- Surround for the charging socket in the side of a toy robot. It guides the plug and hides the gap between socket and shell.
- Datum: the floor of a recess in the ABS shell, on the socket's axis; outward is positive.
- Recess: 14.7 x 6.8 mm with 1.1 mm corners; the shell's face is 0.66 mm above its floor.
- An opening of 11.5 x 5.96 mm runs on inward from the recess, through 1.3 mm of wall.
- USB-C socket: 8.94 x 3.26 mm, its mouth at +1.5. It slides in from inside after the surround is fitted.
- The socket's board lies under it, from 1.63 to 2.83 mm below the axis, 11 mm wide, its tip at +0.3.
- Daily plugging by children; it must not be prised off.
- 20,000 a year.

The socket's mouth stands 1.5 mm above the recess, so the plate is 1.5 mm thick and the two finish flush. The plug then seats fully without meeting an edge. The plate is 14.5 x 6.6 mm, 0.1 mm clear all round, with a rounded rim that gives a fingernail little to lift.

There is no room for a screw. Since the shell is ABS, I mould this in ABS too and bond it with solvent. A collar 1.2 mm deep enters the opening and centres the plate while the joint sets.

The hole leaves 0.25 mm round the socket. The board's tip would run into the plate, so the collar is left out along the lower side and the plate is relieved there by 0.45 mm, 0.15 mm more than the tip needs. Two small dimples mark the face beside the socket.

CAD program (CadQuery, mm):

```python
"""Port bezel."""

import cadquery as cq

DRAFT = 1
USB_W = 8.94
USB_H = 3.26
USB_Z = 28.8
BEZEL_W = 14.5
BEZEL_H = 6.6
BEZEL_T = 1.5
BEZEL_COLLAR = 1.2
BEZEL_X = 60.6  # its face
PORT_NECK = 11  # port board
PORT_T = 1.2
PORT_X = (27.5, 36.5, 59.4)  # inner edge, shoulder, and the tip, which reaches through the wall
PORT_TOP = USB_Z - USB_H / 2
PORT_Z = PORT_TOP - PORT_T


def pad(w, h, r):
    return cq.Sketch().rect(w, h).vertices().fillet(r)


PORT_OPENING = (PORT_NECK + 0.5, 2 * (USB_Z - PORT_Z + 0.15), 0.3)

w, h, r = PORT_OPENING
bezel = (
    cq.Workplane("XY")
    .placeSketch(pad(BEZEL_W, BEZEL_H, 1))
    .extrude(BEZEL_T, taper=DRAFT)
    .faces(">Z")
    .edges()
    .fillet(0.4)
)
collar = cq.Workplane("XY").placeSketch(pad(w - 0.15, h - 0.15, r)).extrude(-BEZEL_COLLAR)
opening = (
    cq.Workplane("XY")
    .workplane(offset=-BEZEL_COLLAR)
    .placeSketch(pad(USB_W + 0.5, USB_H + 0.5, 1.45))
    .extrude(BEZEL_COLLAR + BEZEL_T)
)
# room for the tip of the port board
tip = (
    cq.Workplane("XY")
    .workplane(offset=-BEZEL_COLLAR)
    .center(0, 0.5 - USB_H / 2 - BEZEL_H / 2)
    .rect(w, BEZEL_H)
    .extrude(BEZEL_COLLAR + PORT_X[2] + 0.15 - BEZEL_X + BEZEL_T)
)
dimples = (
    cq.Workplane("XY")
    .workplane(offset=BEZEL_T)
    .pushPoints([(x * (BEZEL_W + USB_W) / 4, 0) for x in (-1, 1)])
    .circle(1.2 / 2)
    .extrude(-0.5)
)

result = bezel.union(collar).cut(opening).cut(tip).cut(dimples)
```
